Between the chest and each arm of a hand-posed toy robot sits a block that swings the arm round and also lets it lift sideways from hanging to level, and 120 are needed a year. The datum is the swivel axis where it meets the chest's side: inward from there runs a 6.8 mm bore, 10.3 mm deep, in which a sprung V-shaped saddle settles 4.4 mm from the mouth and presses with about 7 N, and 10.4 mm outward on the same axis lies the centre of the arm's 10 mm ball. The arm hangs from that ball on a 7 mm neck, its body (11 mm across, 9 mm front to back) starts 7 mm below the centre, and a level arm with its load asks 6 N mm of both joints, indoors and for months.

The block must turn in the chest and grip a ball, within a short length. I make it a PETG fork with a peg.

The peg is 6.5 mm thick and 10 mm long, with a groove 0.3 mm deep at 4.4 mm for the saddle, which keeps it in.

A straight cheek from web to ball would be short and stiff. Here each cheek runs to the block's end at 15.5 mm and folds back inside to the ball's seat. It is 1.6 mm thick at the root and 1 mm beside the ball. The seats stand 7.2 mm apart, and the ball spreads each by 0.35 mm. At an estimated 4.4 N it slips at 2 × 0.35 × 5.6 × 3.07 = 12 N mm, twice the load.

The fork is open below and outward, so the arm can hang and lift. The lower outer corner is cut at 45°. The block prints standing on that cut with the peg rising at 45°, so the peg comes out round without support.

The part in build123d (millimetres):

```python
"""Shoulder block, lying as it is printed. The origin is the swivel axis at the chest's side; the block is drawn with x outward along that axis and z up, then turned 45 degrees about y, so that the peg rises."""

from collections import namedtuple
from math import cos, radians, sqrt, tan
from build123d import *

GAP = 0.3  # between faces that pass each other
LEAD = 0.4  # how far the peg's nose narrows in radius
BALL_OUT = 10.4  # a block's inner face to its ball
CATCH = 0.3  # a cheek bends so much further while the ball clicks in or out
SEAT_WALL, SEAT_RELIEF = 60, 0.2  # a seat is a steep countersink, which grips the ball on the rim alone; the least room over its floor
Peg = namedtuple("Peg", "d length groove")
SHOULDER_PEG = Peg(6.5, 10, 4.4)
GROOVE_W, GROOVE_RAMP, GROOVE_D = 1.4, 30, 0.3  # the groove's floor, the slope of its sides and its depth
PEG_NOSE = 1.2  # length of the lead-in
PEG_FLAT = 38  # half the angle of the flat that a peg can be given; this one is round and has none
Socket = namedtuple("Socket", "ball gap travel flare catch sill", defaults=(CATCH, None))
BALL = 10
ARM_SOCKET = Socket(BALL, 7.2, 0.35, (2, 0.9))
BLOCK_L, BLOCK_CORNER, BLOCK_EDGE, BLOCK_BEVEL = 15.5, 5.2, 1.75, 1.5
SHOULDER_BOTTOM, SHOULDER_TOP = -6.1, 6.7
Fork = namedtuple("Fork", "depths web leaf fold bend")
SHOULDER_FORK = Fork((16, 17.6), 1.8, (1.6, 1, 1.1), 2.2, 2)
EDGE_LAND, EDGE_END = 0.8, 0.4  # what the bevel along a leaf's edge leaves of its root, and the bevel's depth at the end
WEB_EDGE = 0.7  # the chamfer with which the web begins, as the printer bridges from leaf to leaf
SEAT_BOSS, SEAT_BACK, SEAT_TIP = 3.5, 5.7, 1  # from the ball to the edge of a seat's pad and to its back, and the chamfer at its free end
THROUGH = 30
ADD, CUT, KEEP = Mode.ADD, Mode.SUBTRACT, Mode.INTERSECT
ARM_SEATS = Plane((BALL_OUT, 0, 0), x_dir=(1, 0, 0), z_dir=(0, -1, 0))
SHOULDER_LIE = Rot(0, 45, 0)


def outline(plane, points):
    """A polygon sketched on a plane."""
    with BuildSketch(plane) as sketch:
        with BuildLine():
            Polyline(*points, close=True)
        make_face()
    return sketch.sketch


def both_sides(half):
    """The whole of an outline that is symmetric about its second axis."""
    return [*half, *[(-u, v) for u, v in reversed(half) if u]]


def prism(plane, points, start, end, mode=ADD):
    """A polygon extruded along its plane's normal, from start to end."""
    extrude(outline(plane.offset(start), points), amount=end - start, dir=plane.z_dir, mode=mode)


def block(x, y, z, mode=ADD):
    """A box between pairs of faces; one number is a width about the middle."""
    spans = [sorted(s) if isinstance(s, tuple) else (-s / 2, s / 2) for s in (x, y, z)]
    with Locations(tuple(low for low, _ in spans)):
        Box(*[high - low for low, high in spans], align=Align.MIN, mode=mode)


def lengthwise(plane):
    """The plane through a plane's x and its normal."""
    return Plane(plane.origin, x_dir=plane.x_dir, z_dir=-plane.y_dir)


def turned(points, plane=Plane.XY, mode=ADD):
    """A half section (radius, height) revolved about a plane's normal."""
    revolve(outline(lengthwise(plane), points), Axis(plane.origin, plane.z_dir), mode=mode)


def grooved_peg(plane, peg, flat=False):
    """A peg along a plane's normal: round, or with a flat toward the plane's x."""
    r, floor, ramp = peg.d / 2, GROOVE_W / 2, GROOVE_D / tan(radians(GROOVE_RAMP))
    groove = [(r, peg.groove - floor - ramp), (r - GROOVE_D, peg.groove - floor), (r - GROOVE_D, peg.groove + floor), (r, peg.groove + floor + ramp)]
    with BuildPart(mode=Mode.PRIVATE) as pin:
        turned([(0, 0), (r + GAP, 0), (r, GAP), *groove, (r, peg.length - PEG_NOSE), (r - LEAD, peg.length), (0, peg.length)])
        if flat:
            block((r * cos(radians(PEG_FLAT)), peg.d), THROUGH, THROUGH, CUT)
    add(plane * pin.part)


def countersink(rim, face, floor, wall=SEAT_WALL):
    """Half the section (radius, height) of a seat."""
    return [(0, face), (rim, face), (rim - (floor - face) / tan(radians(wall)), floor), (0, floor)]


def ball_seats(seats, socket, run):
    """In two cheeks: room for a ball, its seats, and the grooves to them, which flare toward the cheeks' edge at x = run."""
    r, (long, deep) = socket.ball / 2, socket.flare
    seat = sqrt(r**2 - (socket.gap / 2 + socket.travel) ** 2), socket.gap / 2, r - socket.travel + SEAT_RELIEF
    with BuildPart(mode=Mode.PRIVATE) as cheek:
        turned(countersink(*seat))
        if socket.sill:
            block((0, socket.ball), THROUGH, THROUGH, CUT)
            turned(countersink(*seat, socket.sill))
        turned([(0, 0), (r, 0), (r, run - long), (r + deep, run), (0, run)], Plane((0, 0, -socket.travel - socket.catch), x_dir=(0, 0, -1), z_dir=(1, 0, 0)))
        block(THROUGH, THROUGH, (socket.gap / 2, socket.ball), KEEP)
    with BuildPart(mode=Mode.PRIVATE) as room:
        Sphere(r + GAP, rotation=(0, 90, 0))
        turned([(0, 0), (r + GAP, 0), (r + GAP, run - long), (r + GAP + deep, run), (0, run)], Plane.YZ)
        block(THROUGH, THROUGH, socket.gap, KEEP)
    add([seats * room.part, seats * cheek.part, seats * (Rot(180, 0, 0) * cheek.part)], mode=CUT)


def fork_block(fork, socket, flat, bevelled, peg):
    """A fork with its peg. flat and bevelled are the heights of its plain face and of the one with the cut corner."""
    way, (d, end) = (1 if bevelled > flat else -1), (depth / 2 for depth in fork.depths)
    face = lambda x: d + (end - d) * x / BLOCK_L
    side = [(0, flat + way * BLOCK_EDGE), (BLOCK_EDGE, flat), (BLOCK_L, flat), (BLOCK_L, bevelled - way * BLOCK_CORNER), (BLOCK_L - BLOCK_CORNER, bevelled), (0, bevelled)]
    prism(Plane.XZ, side, -THROUGH, THROUGH)
    sections = [both_sides([(face(x), flat), (face(x), bevelled - way * BLOCK_EDGE), (face(x) - edge, bevelled)]) for x, edge in zip((0, BLOCK_L), (fork.leaf[0] - EDGE_LAND, EDGE_END))]
    loft([outline(Plane.YZ.offset(x), points) for x, points in zip((0, BLOCK_L), sections)], ruled=True, mode=KEEP)
    for y in (-1, 1):
        prism(Plane.XY, [(0, y * (d - BLOCK_BEVEL)), (BLOCK_BEVEL, y * face(BLOCK_BEVEL)), (0, y * end)], -THROUGH, THROUGH, CUT)
    seat, fold = BALL_OUT - SEAT_BOSS, BLOCK_L - fork.fold
    leaf = [(x, face(x) - t) for x, t in zip((fork.web, BALL_OUT, fold), fork.leaf)]
    pad = [(fold, SEAT_BACK), (seat + 2 * SEAT_TIP, SEAT_BACK), (seat, SEAT_BACK - SEAT_TIP), (seat, socket.gap / 2), (BLOCK_L, socket.gap / 2)]
    with BuildSketch() as gap:
        Polygon(*[(x, -y) for x, y in leaf + pad], *reversed(leaf + pad), align=None)
        fillet(gap.vertices().group_by(Axis.X)[0], fork.bend)
        fillet(gap.vertices().group_by(Axis.X)[-2], 0.45 * (leaf[-1][1] - SEAT_BACK))
    extrude(gap.sketch, amount=THROUGH, both=True, mode=CUT)
    bridge = leaf[0][1] - fork.bend / 2
    prism(Plane.XZ, [(fork.web - WEB_EDGE, bevelled), (fork.web + WEB_EDGE, bevelled - way * 2 * WEB_EDGE), (fork.web + WEB_EDGE, bevelled)], -bridge, bridge, CUT)
    grooved_peg(Plane((0, 0, 0), x_dir=(0, 1, 0), z_dir=(-1, 0, 0)), peg)


with BuildPart() as part:
    with BuildPart(mode=Mode.PRIVATE) as upright:
        fork_block(SHOULDER_FORK, ARM_SOCKET, SHOULDER_TOP, SHOULDER_BOTTOM, SHOULDER_PEG)
        ball_seats(ARM_SEATS, ARM_SOCKET, BLOCK_L - BALL_OUT)
    add(SHOULDER_LIE * upright.part)

result = part.part
```
